This piece joins a waffle iron's lid to its hinge, covers the leads and carries a snap-in 8 mm signal lamp on top; 200,000 a year. From the centre of the upper plate's rim plane, rear +y, up +z and lid closed, the hot shell has a radius of 99.5 mm, its top at z = 30 mm, M4 bosses at (±24, 86.5) and a 12 mm rubber lead sleeve at z = 19, while the axis lies at y = 123, z = 0, inside a fixed barrel 23 mm across and 73.5 mm long, and a plate with the hinge knuckles is screwed up from below at (±40, 105), its top at z = 2.6. Opened to 100 degrees, the lid rests with up to 110 N on two fixed stops at x = ±32, 24 to 30 mm behind the axis and 9 mm below it, sloping up 5 degrees rearward; the shut iron is stored on end, on the plane y = 164. The barrel and the stops belong to a fixed housing, whose rear wall slopes from y = 137, z = -12.4 down to y = 144, z = -54, where a 4 mm thick flange reaches back to y = 164, its rear edge turned up from y = 160.3 on to a height of z = -37; the lid must clear wall, flange and edge all the way as it opens.

It is clamped to a shell over a 185 °C casting, so it is moulded in phenolic, with a slide for the lead hole. About 4 mm of air separates the shell's wall from the block's front wall.

The back leans forward by 15 degrees when closed. Turned through 100 degrees, it lies flat on the stops' 5 degree slope.

Two heels, 5 mm thick at x = ±23, reach back to y = 164 for standing on end. Opening the lid would push them into the shelf, so they also hold it shut.

The rear screws sit on 3 mm ledges. Their heads reach about z = 36, level with the arched top there, so raised wells go up to 41 and leave room for plugs over the hot heads.

The knuckle plate's screws enter two bosses, each webbed to the side and front walls. An 11.3 mm hole squeezes the lead sleeve against spills.

The part in FreeCAD (millimetres):

```python
"""Hinge block."""

import FreeCAD as App
import Part
from FreeCAD import Vector
from math import cos, radians, sin, sqrt, tan

DRAFT = 1
SLOPE = tan(radians(DRAFT))
RIM_H = 8
SHELL_R = 99.5
SHELL_H = 30
SHELL_GAP, RIM_GAP = 0.3, 0.6  # to the mouldings
WIRE_H = 19
SLEEVE_HOLE = 11.3
REAR_SCREWS = [(24, 86.5), (-24, 86.5)]
CLEAR_4 = 4.5
PILOT = 2.4
PILOT_DEPTH = 11.5
HUMP_H = 32
HANDLE_CROWN, BLOCK_CROWN = 9, 5
WALL = 2.5
LEDGE = 3  # under the plate screws' heads
WELL_D = 9.6
WELL_BOSS = 15
WELL_TOP = HUMP_H + HANDLE_CROWN
HINGE_Y = 123
HINGE_W = 96
KNUCKLE_R = 11.5
KNUCKLE_IN = 37.2
SWING_R = 12.4
LEDGE_FRONT = 67
STAND_Y = 164  # stored on end, it stands on the housing's flange and the block's two heels
HEEL_X, HEEL_T, HEEL_UNDER, HEEL_TOP = 23, 5, 28.5, 33
BLOCK_R, BLOCK_UNDER, CHEEK_TIP, BACK_LEAN = 104, -1.8, 9.5, 15
BLOCK_NOSE_W, BLOCK_RIB_H, BACK_EDGE = 82, 18, 15.5
KNUCKLE_PLATE_Z = -1.4
KNUCKLE_PLATE_T = 4
KNUCKLE_SCREWS = [(40, 105), (-40, 105)]
LAMP_Y = 115
LAMP_Z = HUMP_H + BLOCK_CROWN - 0.5
LAMP_D = 8


def section(*corners, on="XZ", at=0):
    """A polygon; a third number rounds that corner."""
    place = {
        "XY": lambda u, v: Vector(u, v, at),
        "XZ": lambda u, v: Vector(u, at, v),
        "YZ": lambda u, v: Vector(at, u, v),
    }[on]
    points = [place(*c[:2]) for c in corners]
    turns = []
    for i, (p, corner) in enumerate(zip(points, corners)):
        if len(corner) == 2:
            turns.append([p])
            continue
        radius = corner[2]
        a = (points[i - 1] - p).normalize()
        b = (points[(i + 1) % len(points)] - p).normalize()
        half = a.getAngle(b) / 2
        reach = radius / tan(half)
        middle = p + (a + b).normalize() * (radius / sin(half) - radius)
        turns.append([p + a * reach, middle, p + b * reach])
    edges = []
    for i, turn in enumerate(turns):
        edges.append(Part.makeLine(turns[i - 1][-1], turn[0]))
        if len(turn) == 3:
            edges.append(Part.Arc(*turn).toShape())
    return Part.Face(Part.Wire(edges))


def mirrored(*corners):
    """The corners of the +x half, then those of the other."""
    return [*corners, *[(-c[0], *c[1:]) for c in reversed(corners)]]


def taper(d, z0, z1, draft=DRAFT):
    """A boss or core pin, d across at z0, that grows toward z1."""
    r1 = d / 2 + abs(z1 - z0) * tan(radians(draft))
    return Part.makeCone(d / 2, r1, abs(z1 - z0), Vector(0, 0, z0), Vector(0, 0, z1 - z0))


def spread(part, places):
    return [part.translated(Vector(x, y, 0)) for x, y in places]


def body_room(rim_r):
    """What shell and plate take out of a moulding."""
    corners = [(0, SHELL_H), (SHELL_R + SHELL_GAP, SHELL_H, 4), (SHELL_R + SHELL_GAP + 0.4, RIM_H + RIM_GAP), (rim_r, RIM_H + RIM_GAP), (rim_r + 0.3, -8), (0, -8)]
    return section(*corners).revolve(Vector(0, 0, 0), Vector(0, 0, 1), 360)


def crown(width, z0, rise, inset=0):
    """A drafted section with an arched top, drawn out along y."""
    x0, x1, side = width / 2 - inset, width / 2 - inset - (HUMP_H - inset - z0) * SLOPE, HUMP_H - inset
    right, left = Vector(x1, 0, side), Vector(-x1, 0, side)
    sides = Part.makePolygon([right, Vector(x0, 0, z0), Vector(-x0, 0, z0), left])
    arch = Part.Arc(left, Vector(0, 0, side + rise), right).toShape()
    return Part.Face(Part.Wire([*sides.Edges, arch])).extrude(Vector(0, 160, 0))


def screw_well():
    return taper(WELL_D, SHELL_H + LEDGE, WELL_TOP + 4, 0.5)


def block_form(inset=0):
    """The hinge block as a solid; its back lies on the two fixed stops when the lid is open."""
    lean = radians(BACK_LEAN)
    back = [(HINGE_Y + (KNUCKLE_R - inset - h * sin(lean)) / cos(lean), h) for h in (BLOCK_UNDER, 45)]
    profile = section((LEDGE_FRONT - 1, BLOCK_UNDER), *back, (LEDGE_FRONT + 0.5, 45), on="YZ", at=-60)
    form = profile.extrude(Vector(120, 0, 0)).common(crown(HINGE_W + 0.6, BLOCK_UNDER, BLOCK_CROWN, inset)).Solids[0]
    arches = [e for e in form.Edges if abs(e.CenterOfMass.x) < 1 and e.CenterOfMass.z > HUMP_H]
    form = form.makeFillet(3 - inset / 2, arches)
    if inset:
        return form.cut(taper(2 * (BLOCK_R + inset), BLOCK_UNDER, 45))
    form = form.makeFillet(0.8, [e for e in form.Edges if abs(e.CenterOfMass.x) > 40 and e.CenterOfMass.z > 1])
    plan = mirrored((BLOCK_NOSE_W / 2 - 5, LEDGE_FRONT - 5), (BLOCK_NOSE_W / 2 + 25, LEDGE_FRONT + 25), (BLOCK_NOSE_W / 2 + 25, 150))
    # leaning back gives both 45 degree nose faces their draft
    return form.common(section(*plan, on="XY", at=BLOCK_UNDER).extrude(Vector(0, 45 * SLOPE * sqrt(2), 45)))


def block_wire_hole():
    pin = taper(SLEEVE_HOLE - 0.05, 0, 70, 0.5)
    return pin.rotated(Vector(0, 0, 0), Vector(1, 0, 0), 90).translated(Vector(0, BLOCK_R + 4, WIRE_H))


def heel_slabs():
    corners = mirrored(*[(HEEL_T / 2 + (HEEL_TOP - z) * SLOPE, z) for z in (BLOCK_UNDER, HEEL_TOP + 3)])
    slab = section(*corners).extrude(Vector(0, STAND_Y + 1, 0))
    return spread(slab, [(HEEL_X, 0), (-HEEL_X, 0)])


seat = KNUCKLE_PLATE_Z + KNUCKLE_PLATE_T
room = block_form(WALL).cut(spread(taper(7, seat, 40), KNUCKLE_SCREWS))
web = section(*mirrored((1.25, seat), (1.6, 40))).extrude(Vector(0, -12, 0))
for x, y in KNUCKLE_SCREWS:  # webs tie each boss to the cheek and to the front wall
    for turn in (0, 90 if x > 0 else -90):
        room = room.cut(web.rotated(Vector(0, 0, 0), Vector(0, 0, 1), turn).translated(Vector(x, y, 0)))
room = room.fuse(spread(taper(PILOT, seat + PILOT_DEPTH, seat, 0.5), KNUCKLE_SCREWS))
# ribs from the ledge to the heels
rib = section(*mirrored((1.5, BLOCK_RIB_H), (1.9, 40))).extrude(Vector(0, 160, 0))
room = room.cut(spread(rib, [(HEEL_X, 0), (-HEEL_X, 0)])).removeSplitter()

# their undersides clear the housing when the lid is open
heel = section(
    (HINGE_Y + 6, BACK_EDGE),
    (HINGE_Y + 8, BACK_EDGE),
    (STAND_Y, HEEL_UNDER),
    (STAND_Y - 0.1, HEEL_TOP, 2),
    (HINGE_Y + 1.5, HEEL_TOP + 1.5),
    on="YZ",
    at=-30,
).extrude(Vector(60, 0, 0))
heels = [heel.common(slab) for slab in heel_slabs()]

block = (
    block_form()
    .fuse(spread(taper(WELL_BOSS, WELL_TOP, SHELL_H + 1, 10), REAR_SCREWS))
    .cut(room)
    .cut(body_room(BLOCK_R))
)

# air gap between shell and front wall
gap_x = (HINGE_W - 2 * WALL - 1.5) / 2
air_gap = taper(2 * (BLOCK_R - 0.8), SHELL_H, RIM_H).common(
    section(*mirrored((gap_x, SHELL_H), (gap_x + (SHELL_H - RIM_H) * SLOPE, RIM_H))).extrude(Vector(0, 125, 0))
)
block = block.cut(air_gap)

# vents that gap at the ledge's front; the gap drains through its open bottom when the lid is shut
drain = Part.makeBox(6, BLOCK_R - LEDGE_FRONT + 1, 2, Vector(-3, LEDGE_FRONT - 2, SHELL_H - 1))
block = block.cut(drain)

swing_start = Vector(-60, HINGE_Y - SWING_R, 0)
swing_end = Vector(-60, HINGE_Y + sqrt(SWING_R**2 - CHEEK_TIP**2), CHEEK_TIP)
swing_arc = Part.Arc(swing_start, Vector(-60, HINGE_Y, SWING_R), swing_end).toShape()
swing_sides = Part.makePolygon([
    swing_end,
    Vector(-60, HINGE_Y + 20, CHEEK_TIP),
    Vector(-60, HINGE_Y + 20, -5),
    Vector(-60, HINGE_Y - SWING_R, -5),
    swing_start,
])
swing = Part.Face(Part.Wire([swing_arc, *swing_sides.Edges])).extrude(Vector(120, 0, 0))
block = block.cut(swing)

# The back clears the barrel when the lid is open
barrel = section(*mirrored((KNUCKLE_IN + 0.8, 0), (KNUCKLE_IN + 0.3, BACK_EDGE)), at=HINGE_Y).extrude(Vector(0, 20, 0))
block = block.cut(barrel).fuse(heels)

block = (
    block.cut(spread(screw_well(), REAR_SCREWS))
    .cut(taper(LAMP_D + 3, LAMP_Z, 45).translated(Vector(0, LAMP_Y, 0)))
    .cut(block_wire_hole())
    .cut(spread(Part.makeCylinder(CLEAR_4 / 2, 60, Vector(0, 0, -10)), REAR_SCREWS))
    .cut(Part.makeCylinder(LAMP_D / 2, 60, Vector(0, LAMP_Y, -10)))
)

result = block.removeSplitter()
Part.show(result)
```
